- Needed: 48 a year, two per hall table. The piece joins a front and a rear leg under the top and hides the drawer parts.
- Datum: underside of the top, and the centre line of the leg mortises seen from above.
- The legs' facing sides are 228 mm apart. Each has a mortise 102.2 high, 8.2 wide and 23 deep, centred 69 mm below the datum.
- Drawer parts inside reach to 10 mm from the mortise line and down to 138 mm below the datum. The legs' outer faces are 15 mm outside that line.
- Worst load: a 100 N pull on a drawer, front to back, taken by one end frame about 750 mm above the floor.
- Indoor humidity of 30 to 65% over the year. The outer face is on show in a premium piece.

A walnut board 20 mm thick and 138 mm high, grain lengthwise, covers the drawer parts exactly. Its outer face sits 5 mm inside the legs' faces, so a small error in the joint doesn't show as a step.

The tenons are 101.5 mm high, 8 mm thick and 22 mm long, routed from both faces. The cutter leaves their inner corners round, which would hold the joint open, so these are squared with a chisel. That leaves shoulders of 18 mm above, 18.5 mm below and 6 mm at each side, which cover the mortise and its cutter reliefs. The deep shoulders also resist racking. If each leg takes half the pull, the joint sees 50 N x 750 mm = 37.5 N·m, and the tenon 37,500 / (8 x 101.5² / 6) = 2.7 MPa.

The wood's moisture swings between about 6 and 12%, so the height of a flat-sawn board changes by about 138 x 0.27% x 6 = 2.2 mm over the year while the leg's length doesn't. Glue therefore goes only on the upper 75 mm of each tenon, and the lower 26.5 mm is free to move. It swells by up to 26.5 x 0.27% x 6 = 0.4 mm, and a tenon 102 mm high would have only 0.1 mm below it in the mortise. So the lower edge of each tenon is cut 0.5 mm higher, which leaves 0.6 mm. The two lower edges are eased by 1 mm, where hands reach under.

The model, in FreeCAD:

```python
"""Side apron, lying flat: its length is along x, its height along y with the lower edge at -y.

The origin is at the middle of the board, on the mortise line and 69 mm below the underside of the top.
"""

import FreeCAD as App
import Part
from FreeCAD import Vector

SPAN_Y = 228
BOARD = 20  # thickness
APRON_H = 138
EASE = 1
TENON_T = 8
TENON_L = 22
APRON_TENON_W = 102
TENON_CUT = 0.5  # off the lower edge of each tenon, which is left dry and needs room to swell


def tenoned(length, width, thick, tenon_w, tenon_l, tenon_y=0):
    """A board with a tenon on each end; its length is that between the shoulders."""
    board = Part.makeBox(length, width, thick, Vector(-length / 2, -width / 2, -thick / 2))
    full = length + 2 * tenon_l
    tenons = Part.makeBox(full, tenon_w, TENON_T, Vector(-full / 2, tenon_y - tenon_w / 2, -TENON_T / 2))
    return board.fuse(tenons).removeSplitter()


length = SPAN_Y

board = tenoned(length, APRON_H, BOARD, APRON_TENON_W - TENON_CUT, TENON_L, TENON_CUT / 2)
lower_edges = [
    e
    for e in board.Edges
    if all(abs(v.Y + APRON_H / 2) < 1e-4 for v in e.Vertexes)
    and abs(e.Vertexes[0].X - e.Vertexes[-1].X) > 1e-4
]
board = board.makeChamfer(EASE, lower_edges)

result = board
Part.show(result)
```
